Carry a pyrometer's optics and boards as one unit that keeps its alignment when removed; 600 a year. The datum is where the lens axis leaves the rear face: x forward, z up. It slides into a 55 mm bore on that axis and is held by M4 screws from below at x = −18 and 20. A splitter and a mirror, 12 x 12 x 1 mm, face each other at 45° at x = 34, z = 0 and −12.65, parallel to each other. On the axis a 10.12 mm stop tube enters from the rear to x = 26. At z = −13 a relay tube (M12 x 1, 7.5 mm long) enters from the rear; ahead of it a 10 mm reticle cell needs 0.5 mm of shift all round, up to x = 19.6, set by three M2.5 screws at x = 13.5. A 60 x 44 mm board lies above, centred at x = 18, on four M2.5 screws at x = 7 and 29, y = ±7.5, and a detector board behind, on two at y = ±8.5, z = −1.5. A 1 mm cover shuts the splitter and mirror in from the −y side, with M2.5 screws at x = 24, z = 5.68 and x = 44, z = −18.33. The part itself also earths to the bore.

Alignment asks for one solid piece, so I mill it from 6061. It is 22 mm wide, with an underside of 27.5 mm radius that beds in the bore. A foot 7 mm thick runs 22 mm behind the rear face, which spreads the two M4 screws 38 mm apart and leaves room above for the detector board and relay tube.

Splitter and mirror share one slot at 45°. Its long walls are the seats, milled in one setting, so they are parallel. The slot is 17 mm deep from the side, which centres the 12 mm glasses, and its 3.25 mm corner radii suit an end mill.

The stop's hole is 10.2 mm and steps down to an 8 mm beam hole at x = 26. The reticle room is 11 mm, the core size of the M12 thread behind it, so one bore serves both. The top is flat at z = 9 for the main board. The block is anodised black against stray light, with the earthing faces masked.

CAD program (CadQuery, mm):

```python
"""Optics block."""

from math import sqrt
import cadquery as cq


class Tapped:
    def __init__(self, d, pitch, depth):
        self.d, self.pitch, self.depth = d, pitch, depth


CASE_BORE = 55
M25, M4 = Tapped(2.5, 0.45, 5.7), Tapped(4, 0.7, 6.6)
SIGHT_DROP = 13
PINHOLE_Y = 91
SPLITTER_Y = 119
IR_LIFT, IR_LAG = 0.35, 0.75  # the splitter's glass lifts the infrared; glass and wavelength put its focus behind the visible one
FOLD = SIGHT_DROP - IR_LIFT
RETICLE_Y = PINHOLE_Y + IR_LAG + FOLD  # sharp together with the pinhole
MIRROR_W = 12
MIRROR_T = 1
GLASS_T = 2
FILTER_D = 10
MOUNT_Y = 86
MOUNT_SCREWS = [(-19, 0), (19, 0)]
GLASS_SEAT = GLASS_T + 0.2
BLOCK_Y, BLOCK_L, BLOCK_W, BLOCK_TOP, FOOT_L, FOOT_TOP = 85, 48, 22, 9, 22, -20.5
BEAM_D, CELL_D, CELL_DEPTH, VIEW_D = 8, FILTER_D + 0.2, 26, 6
SIGHT_PORT = Tapped(12, 1, 10.5)
RETICLE_ROOM_D, RETICLE_FLOOR = SIGHT_PORT.d - SIGHT_PORT.pitch, RETICLE_Y - BLOCK_Y + GLASS_SEAT - GLASS_T
AIM_X = 13.5
AIM_ANGLES = (60, 180, 300)
AIM_SPOT_D = 3.5
AIM_SPOT_R = 11.5
SLOT_AT, SLOT_L, SLOT_R, SLOT_ANGLE = (SPLITTER_Y - BLOCK_Y, -FOLD / 2), 28, 3.25, 45
SLOT_W, SLOT_DEPTH = FOLD / sqrt(2) + 2 * MIRROR_T, (BLOCK_W + MIRROR_W) / 2
FOOT_SCREWS = [(MOUNT_Y - BLOCK_Y + x, y) for x, y in MOUNT_SCREWS]
COVER_SCREWS = [(-10, 12), (10, -12)]
SIGHT_AT = (0, -SIGHT_DROP)
MAIN_Y = 103
MAIN_SCREWS = [(x, y) for x in (-11, 11) for y in (-7.5, 7.5)]
DETECTOR_SCREWS = [(-8.5, -1.5), (8.5, -1.5)]


def shifted(points, by):
    return [(x + by[0], y + by[1]) for x, y in points]


side = cq.Workplane("XZ", origin=(0, -BLOCK_W / 2, 0))
front = cq.Workplane(cq.Plane(origin=(0, 0, 0), xDir=(0, -1, 0), normal=(-1, 0, 0)))
top = cq.Workplane("XY", origin=(MAIN_Y - BLOCK_Y, 0, BLOCK_TOP))

corner_z = -sqrt((CASE_BORE / 2) ** 2 - (BLOCK_W / 2) ** 2)
block = (
    cq.Workplane("YZ", origin=(-FOOT_L, 0, 0))
    .moveTo(-BLOCK_W / 2, BLOCK_TOP)
    .lineTo(-BLOCK_W / 2, corner_z)
    .threePointArc((0, -CASE_BORE / 2), (BLOCK_W / 2, corner_z))
    .lineTo(BLOCK_W / 2, BLOCK_TOP)
    .close()
    .extrude(FOOT_L + BLOCK_L)
)
block = block.cut(
    cq.Workplane("XY", origin=(-FOOT_L / 2, 0, FOOT_TOP))
    .box(FOOT_L, BLOCK_W, CASE_BORE, centered=(True, True, False))
)

# The long walls of one slot seat the splitter and the fold mirror, and keep them parallel
slot = cq.Sketch().rect(SLOT_L, SLOT_W, angle=SLOT_ANGLE).vertices().fillet(SLOT_R)
block = block.cut(side.center(*SLOT_AT).placeSketch(slot).extrude(-SLOT_DEPTH))
block = (
    block.copyWorkplane(side)
    .pushPoints(shifted(COVER_SCREWS, SLOT_AT))
    .hole(M25.d, M25.depth)
)

block = (
    block.copyWorkplane(front)
    .pushPoints([(0, 0)])
    .cboreHole(BEAM_D, CELL_D, CELL_DEPTH)
)
block = (
    block.copyWorkplane(front)
    .pushPoints([SIGHT_AT])
    .hole(SIGHT_PORT.d, SIGHT_PORT.depth)
)
block = (
    block.copyWorkplane(front)
    .pushPoints([SIGHT_AT])
    .cboreHole(VIEW_D, RETICLE_ROOM_D, RETICLE_FLOOR, RETICLE_FLOOR + VIEW_D)
)
block = (
    block.copyWorkplane(front)
    .pushPoints(DETECTOR_SCREWS)
    .hole(M25.d, M25.depth)
)

aim_way = (
    cq.Workplane("XY", origin=(AIM_X, 0, 4 - SIGHT_DROP))
    .circle(M25.d / 2)
    .extrude(AIM_SPOT_R - 4)
    .union(
        cq.Workplane("XY", origin=(AIM_X, 0, AIM_SPOT_R - SIGHT_DROP))
        .circle(AIM_SPOT_D / 2)
        .extrude(AIM_SPOT_R - 4)
    )
)
for angle in AIM_ANGLES:
    block = block.cut(aim_way.rotate((0, 0, -SIGHT_DROP), (1, 0, -SIGHT_DROP), angle))

block = block.copyWorkplane(top).pushPoints(MAIN_SCREWS).hole(M25.d, M25.depth)

block = (
    block.copyWorkplane(cq.Workplane("XY", origin=(0, 0, FOOT_TOP)))
    .pushPoints([FOOT_SCREWS[0]])
    .hole(M4.d)
)
block = (
    block.copyWorkplane(cq.Workplane("XY", origin=(0, 0, M4.depth - CASE_BORE / 2)))
    .pushPoints([FOOT_SCREWS[1]])
    .hole(M4.d)
)

result = block
```
